Two hoods are held up by gas struts, of 250 N at most. Both ends of each strut need an anchor on sheet or plate from 2 to 6 mm thick. The strut's eye turns on a shoulder screw with an M6 thread, 9 mm long, and lies flat beside the anchor. The screw's axis must be 25 mm from the sheet, so that the strut's 18 mm tube swings clear.

A fifth anchor of the same kind holds a cable clip with an M6 screw. Some screws go in from one side and some from the other, and there is no room for a spanner behind. The hoods are opened every day for years. That makes 300 anchors a year.

No spanner fits behind, so the anchor itself is the nut: a flat lug with a tapped M6 hole. Thread length sets the thickness. 6 mm of S235 give as much thread as the screw is thick, and being tapped right through it takes the screw from either side. The eye turns on the screw every day and could work it loose, and the hood would fall, so the thread is set with medium threadlocker.

The load is small. 250 N at 25 mm bend the root with 6.3 N m, which is 4 MPa in a section of 6 x 40 mm. The width of the root is there for the sheet. 40 mm of weld spread the push over a 2 mm hood, where a narrow foot would dent it.

From the root the lug tapers to 22 mm at its end, 12 mm beyond the hole's centre, with 10 mm radii. It is cut by laser and stands square on its straight edge, so it needs no bend.

The model, in CadQuery:

```python
"""Strut lug. The origin is on the screw's axis, in the face that the strut's eye lies beside; the sheet is at x = -25."""

import cadquery as cq

STRUT_LUG = 25
STRUT_LUG_T = 6
PIVOT_SCREW = (6, 9, 8, 3, 13, 3.1)

result = (
    cq.Workplane("XY")
    .polyline([(-STRUT_LUG, -20), (12, -11), (12, 11), (-STRUT_LUG, 20)])
    .close()
    .extrude(-STRUT_LUG_T)
    .edges("|Z and >X")
    .fillet(10)
    .faces(">Z")
    .workplane(origin=(0, 0, 0))
    .hole(PIVOT_SCREW[0])
)
```
